- Joins a block of 41 test probes to the front plate of an air slide. The block must float, so no cable may pull on it.
- Datum: the slide's axis; x across, y up, in mm.
- Slide plate: 81 × 30, with M5 threads at x = ±21 and 4 mm dowels at x = ±12.
- Probe block: 100 × 44, on two shoulder screws with M5 threads at y = ±15. A connector 55 long, 8 high and 9 deep sits on its back; the coaxial probe's tail is 9 long at x = 42.
- One 7 mm loom and one 3 mm coaxial cable arrive from behind, each through an M12 × 1.5 gland with 6 mm of thread.
- Two M6 stop screws, at x = ±61 and y = −15, end the stroke. The slide pushes with 188 N.
- Room: x ±145, y −30 to 35.
- Ten are made a year.

The connector needs space behind the probe block, and both cables need a way to it. One channel, 14 mm wide and 14 mm deep, does both: it runs the carrier's full length, and the glands sit in its floor at x = ±82. They grip the cables, so only slack ends reach the floating block.

The 20 mm thickness follows: 14 mm of channel plus a 6 mm floor, which matches the glands' thread. Height is 44 mm, the same as the block it backs. Length is 186 mm, to keep metal around the outer threads.

Without probe contact, each stop takes 94 N, 40 mm outside the slide's screws. The channelled section has a modulus of about 2,200 mm³, so the stress is 94 × 40 / 2,200 = 1.7 MPa.

The slide's screws and dowels pass the channel floor, where heads lie clear of the connector. It is milled from 6061-T6 with channel and holes cut from one side, then faced to thickness; the fine gland threads are tapped afterwards.

The model, in build123d:

```python
"""Probe carrier."""

from functools import cache
from build123d import *

X, Y, Z = Vector(1, 0, 0), Vector(0, 1, 0), Vector(0, 0, 1)
SIDES = (-1, 1)  # near and far
LOW = (Align.CENTER, Align.CENTER, Align.MIN)


def at(point, z=Z, x=None):
    """A place: its origin, and the ways that its z and x point."""
    return Plane(origin=point, x_dir=x or (Y if abs(z.X) > 0.9 else X), z_dir=z).location


CLEAR = {3: 3.4, 4: 4.5, 5: 5.5, 6: 6.6, 8: 9, 12: 13.5}  # clearance holes
CARRIER_W, CARRIER_T, CARRIER_CHANNEL, CARRIER_HOLES, CARRIER_DOWELS, CARRIER_DOWEL_D = 186, 20, 14, 42, 24, 4
BLOCK_H = 44
BLOCK_R = 3
BLOCK_HOLES = 30
STOP_SCREW_Y = 61
STOP_SCREW_DROP = 15
GLAND_Y = 82
GLAND_THREAD = 12
PIN_Y = 32


def block(x0, x1, y0, y1, z0, z1, mode=Mode.ADD):
    with Locations((x0, y0, z0)):
        Box(x1 - x0, y1 - y0, z1 - z0, align=Align.MIN, mode=mode)


def boss(d, height, points=((0, 0, 0),), way=Z, mode=Mode.ADD):
    """Round bosses that start at the points and run along way."""
    with Locations(*[at(Vector(*p), way) for p in points]):
        Cylinder(d / 2, height, align=LOW, mode=mode)


def bore(d, depth, points=((0, 0, 0),), way=Z):
    boss(d, depth, points, way, Mode.SUBTRACT)


def slab(length, width, height, radius, origin=(0, 0, 0), mode=Mode.ADD):
    """A box with rounded upright edges that stands on origin."""
    with BuildSketch(Plane(origin)) as plan:
        RectangleRounded(length, width, radius)
    extrude(plan.sketch, height, mode=mode)


def pair(point, spacing):
    return [(point[0], point[1] + s * spacing / 2) for s in SIDES]


BLOCK_SCREWS = pair((0, 0), BLOCK_HOLES)
PINS, CARRIER_SCREWS, CARRIER_PINS, GLANDS = ([(s * spacing / 2, 0) for s in SIDES] for spacing in (2 * PIN_Y, CARRIER_HOLES, CARRIER_DOWELS, 2 * GLAND_Y))
STOP_SCREWS = [(s * STOP_SCREW_Y, -STOP_SCREW_DROP) for s in SIDES]


@cache
def make_probe_carrier():
    """Dowelled to the slide's front plate. The probes' connector lies in its channel, and a gland at each end of that grips a lead, so the block floats free of their pull."""
    with BuildPart() as carrier:
        slab(CARRIER_W, BLOCK_H, CARRIER_T, BLOCK_R)
        block(-CARRIER_W, CARRIER_W, -CARRIER_CHANNEL / 2, CARRIER_CHANNEL / 2, CARRIER_T - CARRIER_CHANNEL, CARRIER_T, Mode.SUBTRACT)
        bore(CLEAR[5], CARRIER_T, CARRIER_SCREWS)
        bore(CARRIER_DOWEL_D, CARRIER_T, CARRIER_PINS)
        bore(5, CARRIER_T, BLOCK_SCREWS)
        bore(6, CARRIER_T, STOP_SCREWS)
        bore(GLAND_THREAD, CARRIER_T, GLANDS)
    return carrier.part


result = make_probe_carrier()
```
